The crossbar of a small hand vise. Fingers hold it while two levers rock in it and a fixed stud rises from its middle. Datum: the stud's axis, at the height of the lever pivots.

- Levers: 4.5 mm thick, pivots 12.5 mm either side of the axis. Side play about 0.05 mm, so that fine grooves in the jaws stay in line.
- Pivot pins: 3.48 mm, turning in the block; up to 1,420 N on each.
- Opening stop: each lever's straight inner edge, 5.5 mm inboard of its pivot, must come to rest at 7 to 8 degrees of tilt, upper end inward.
- Stud: 8.03 mm shank with a 9 mm, 90 degree head, entering from below and ending flush. It is pulled upward.
- Springs: 3 mm outside diameter, lying crosswise 2.6 mm below the pivots, inner ends 5 mm from the axis.
- Room: 6.5 mm above the datum and 9 mm below.
- 1,000 a year; no dies.

The block carries pivots, stop, springs and stud, so it is one piece milled from 420 stainless bar bought already tempered; no heat treatment can then move the holes. It measures 34 x 10 x 12 mm.

Two slots 4.55 mm wide run in from the ends. They are open through top and bottom, so a disc cutter makes them in straight passes. The cheeks left are 3.7 mm thick. Pivot holes of 3.5 mm go through both cheeks in line and give the pins 0.02 mm of play.

The slot floors stand 6.3 mm from the axis. Their upper corners meet the levers at 7.4 degrees, so no separate stop is needed. The spring pockets are 3.2 mm across and 1.3 mm deep, which leaves 1 mm of metal to the stud hole. That hole is reamed to 8 mm for a press fit and countersunk to 9.4 mm underneath, so the head takes the pull. Bevelled corners and 0.4 mm chamfers suit the fingers.

CAD program (CadQuery, mm):

```python
"""Block."""

from math import radians, tan
import cadquery as cq

BLOCK_L, BLOCK_W, BLOCK_H, BLOCK_EDGE = 34, 12, 10, 0.4
CORNER_L, CORNER_ANGLE = 4, 30
PIVOT_X, PIVOT_D = 12.5, 3.5
SIDE_PLAY = 0.05  # of a lever in its slot
WEB_X = 6.3  # the slot floors stop the levers at full opening
POCKET_D, POCKET_X, POCKET_Z = 3.2, 5, -2.6  # spring pockets
STUD_HOLE_D, SINK_D = 8, 9.4  # reamed, and countersunk from below for the stud's head
LEVER_T = 4.5
SLOT_W = LEVER_T + SIDE_PLAY


def block_outline():
    x, z, drop = BLOCK_L / 2, BLOCK_H / 2, CORNER_L * tan(radians(CORNER_ANGLE))
    half = [(x - CORNER_L, -z), (x, drop - z), (x, z - drop), (x - CORNER_L, z)]
    return cq.Workplane("XZ").polyline(half + [(-u, -v) for u, v in half]).close()


slot = (
    cq.Workplane("XY")
    .box(BLOCK_L, SLOT_W, BLOCK_H, centered=(False, True, True))
    .translate((WEB_X, 0, 0))
)
pocket = (
    cq.Workplane("YZ", origin=(POCKET_X, 0, POCKET_Z))
    .circle(POCKET_D / 2)
    .extrude(WEB_X - POCKET_X)
)

block = (
    block_outline()
    .extrude(BLOCK_W / 2, both=True)
    .faces("|Y")
    .edges()
    .chamfer(BLOCK_EDGE)
    .cut(slot)
    .cut(slot.mirror("YZ"))
    .copyWorkplane(cq.Workplane("XZ", origin=(0, -BLOCK_W / 2, 0)))
    .pushPoints([(PIVOT_X, 0), (-PIVOT_X, 0)])
    .hole(PIVOT_D)
    .copyWorkplane(cq.Workplane("YX", origin=(0, 0, -BLOCK_H / 2)))
    .pushPoints([(0, 0)])
    .cskHole(STUD_HOLE_D, SINK_D, 90)
    .cut(pocket)
    .cut(pocket.mirror("YZ"))
)

result = block
```
